Please design the bearing for the front wheels of a pool robot. Two of them, one pressed into each end of the hub, let the wheel turn on a fixed 12 mm stainless axle.

The hub's seat is 16.0 mm in bore and 8.2 mm deep, with a notch in its mouth 2.7 mm wide and 2.3 deep. Beyond each end of the hub, 1.5 mm away, stands a fixed face that keeps the wheel in place. At worst the full machine is set down on one wheel, which puts 40 N on each bearing. In use it turns at 24 rpm, always wet, in chlorinated water with some fine sand and no grease. Worn ones get replaced. 80,000 a year.

Slow, wet and ungreased running suits plain acetal on stainless steel. The load is light: 40 N over 12 x 8 mm is 0.4 MPa. A rolling bearing would rust or clog here.

The seat is 16.09 mm across, a press of 0.09 mm in the hub, and its end tapers to lead it in. The bore is 12.3 mm. Even if the whole press closes it, about 0.2 mm of play is left for water and grit to pass. The fit should be checked on first mouldings.

A flange 20 mm across and 1.2 mm thick takes the side thrust and leaves 0.3 mm to the fixed face. A 2.4 mm key under the flange sits in the hub's notch, so the bush can't creep round if the press relaxes.

Seat and bore are straight for about 7 mm and have draft only beyond. The mould parts at the flange.

The part in CadQuery (millimetres):

```python
"""Wheel bush."""

import math
import cadquery as cq

DRAFT, LEAST_DRAFT = 1, 0.6
AXLE_D = 12
WHEEL_BUSH_L = 8
RUNNING_PLAY = 0.3


def block(xs, ys, zs, draft):
    """A box between two x, two y and two z, narrowing from the first z to the second."""
    less = abs(zs[1] - zs[0]) * math.tan(math.radians(draft))
    (x0, x1), (y0, y1) = sorted(xs), sorted(ys)
    return (
        cq.Workplane("XY", origin=((x0 + x1) / 2, (y0 + y1) / 2, zs[0]))
        .rect(x1 - x0, y1 - y0)
        .workplane(offset=zs[1] - zs[0])
        .rect(x1 - x0 - 2 * less, y1 - y0 - 2 * less)
        .loft(ruled=True)
    )


def drawn(depth):
    """What a wall of that depth leans by the least draft."""
    return depth * math.tan(math.radians(LEAST_DRAFT))


bore = AXLE_D
outside = 16
length = WHEEL_BUSH_L
flange = 20
lip = 1.2
play = RUNNING_PLAY

r, seat, eased_by = (bore + play) / 2, outside / 2 + 0.045, drawn(length - 5)
bush = (
    cq.Workplane("XZ")
    .polyline([
        (r + 0.4, lip),
        (flange / 2, lip),
        (flange / 2, 0),
        (seat, 0),
        (seat, -7),
        (seat - 0.3, -length),
        (r + 0.4, -length),
        (r + eased_by, 0.3 - length),
        (r, lip - 7.4),
        (r, lip - 0.4),
    ])
    .close()
    .revolve(360, (0, 0), (0, 1))
    .union(block((seat - 0.8, flange / 2 - 0.2), (-1.2, 1.2), (0.5, -2), DRAFT))
)

result = bush
```
